Behind the tool flange of a robot's wrist lies a flat slip ring that must be kept clean. Design the fixed housing round it, 100 a year. Zero is the wrist's front face, positive toward the tool.

- Wrist: a 20.98 mm bearing bore, with the front bearing's outer ring ending at -1.5. It should be kept from creeping out. Four M3 threads, 6.5 deep, at (±12.5, ±12.5).
- Slip ring: 38 mm across, 4 mm deep in all. The fixed half has an 18.1 mm hub, 2 long, pressed in from the front.
- Its lead, with plug, needs a 10.5 × 4.5 slot, centred 15.4 below the axis, long side across.
- Tool flange: turns, 40 mm across, from 6.5 to 12.5. Tools wider than it begin at 12.5.
- Lip seal: 40 × 47 × 4, running on the flange.

Dust and splashes; no load beyond seal friction and a 50 N pull on the bearing.

The housing is a shallow cup, turned from 6061 bar because its spigot and seal seat must share an axis.

A 20.94 mm spigot enters the bearing bore and stops 0.1 mm from the outer ring. It centres the cup and keeps the bearing in.

The floor is 2.5 mm thick, so the slip ring's 4 mm end exactly at the back of the flange. M3 countersunk heads lie flush in that floor, since the ring covers them. The hub is pressed into an 18 mm bore, and the lead's slot is milled through beside it.

The seal sits from 7 to 11 in a 46.98 mm seat, against a 1 mm step. That places its lip on the flange and leaves 1.5 mm to a tool. At 51 mm outside, the wall round the seal is 2 mm.

The seat has a lead-in at its mouth, because the seal is pressed in from the front.

CAD program (FreeCAD, mm):

```python
"""Tool shroud. Its z counts from the wrist's pitch axis: the wrist's front face, the brief's zero, lies at z = 28."""

import FreeCAD as App
import Part
from FreeCAD import Vector


def corners(x, y, centre=(0, 0)):
    return [(centre[0] + i * x, centre[1] + j * y) for i, j in ((1, 1), (-1, 1), (-1, -1), (1, -1))]


CLEARANCE = {2.5: 2.9, 3: 3.4, 4: 4.5, 5: 5.5, 6: 6.6}
HEADS = {  # diameter, height, key
    "ISO4762": {2.5: (4.5, 2.5, 2), 3: (5.5, 3, 2.5), 4: (7, 4, 3), 5: (8.5, 5, 4), 6: (10, 6, 5)},
    "ISO7380": {2.5: (4.7, 1.4, 1.5), 3: (5.7, 1.65, 2), 4: (7.6, 2.2, 2.5), 5: (9.5, 2.75, 3)},
    "ISO10642": {3: (6.72, 1.86, 2), 4: (8.96, 2.48, 2.5), 5: (11.2, 3.1, 3)},
    "ISO4026": {3: (3, 0, 1.5), 4: (4, 0, 2)},
    "ISO4017": {6: (10, 4, 0)},
}
LEAD_IN = 0.3
BEARING_PRESS = 0.02
TOOL_SHOULDER = 18
LEAD_WAY = (10.5, 4.5)
RING_SEAL, SHROUD_R = (40, 47, 4), 25.5  # the slip ring lies in this shroud, whose lip seal runs on the flange ahead of it
SEAL_SEAT = (RING_SEAL[1] - BEARING_PRESS) / 2
WRIST_NOSE = 28
SHROUD_FLOOR = WRIST_NOSE + 2.5
TOOL_SEAL_Z = 35
SHROUD_SCREWS = corners(12.5, 12.5)
TOOL_SHROUD_END = TOOL_SEAL_Z + RING_SEAL[2]
TOOL_SHROUD = [(TOOL_SHOULDER / 2, 26.6), (10.17, 26.6), (10.47, 26.9), (10.47, WRIST_NOSE), (SHROUD_R - 1, WRIST_NOSE), (SHROUD_R, WRIST_NOSE + 1), (SHROUD_R, TOOL_SHROUD_END - 0.5),
               (SHROUD_R - 0.5, TOOL_SHROUD_END), (SEAL_SEAT + LEAD_IN, TOOL_SHROUD_END), (SEAL_SEAT, TOOL_SHROUD_END - LEAD_IN), (SEAL_SEAT, TOOL_SEAL_Z), (22.5, TOOL_SEAL_Z),
               (22.5, SHROUD_FLOOR), (TOOL_SHOULDER / 2, SHROUD_FLOOR)]
WRIST_CABLE = (0, -15.4)


def turned(profile):
    points = [Vector(r, 0, z) for r, z in profile]
    face = Part.Face(Part.makePolygon(points + points[:1]))
    return face.revolve(Vector(0, 0, 0), Vector(0, 0, 1), 360)


def drill(shape, places, diameter, depth):
    for place in places:
        shape = shape.cut(Part.makeCylinder(diameter / 2, depth, place - Vector(0, 0, depth)))
    return shape


def mouth(shape, places, diameter, width):
    for place in places:
        shape = shape.cut(Part.makeCone(diameter / 2, diameter / 2 + width, width, place - Vector(0, 0, width)))
    return shape


def countersink(shape, places, size, depth):
    shape = drill(shape, places, CLEARANCE[size], depth)
    return mouth(shape, places, CLEARANCE[size], (HEADS["ISO10642"][size][0] - CLEARANCE[size]) / 2)


def slot(shape, place, length, width, depth):
    r = width / 2
    x = length / 2 - r
    a, b = place + Vector(-x, -r, 0), place + Vector(x, -r, 0)
    c, d = place + Vector(x, r, 0), place + Vector(-x, r, 0)
    outline = Part.Wire([
        Part.LineSegment(a, b).toShape(),
        Part.Arc(b, place + Vector(x + r, 0, 0), c).toShape(),
        Part.LineSegment(c, d).toShape(),
        Part.Arc(d, place + Vector(-x - r, 0, 0), a).toShape(),
    ])
    return shape.cut(Part.Face(outline).extrude(Vector(0, 0, -depth)))


part = turned(TOOL_SHROUD)
part = countersink(part, [Vector(x, y, SHROUD_FLOOR) for x, y in SHROUD_SCREWS], 3, SHROUD_FLOOR - WRIST_NOSE)
part = slot(part, Vector(*WRIST_CABLE, SHROUD_FLOOR), *LEAD_WAY, SHROUD_FLOOR - WRIST_NOSE)

result = part
Part.show(result)
```
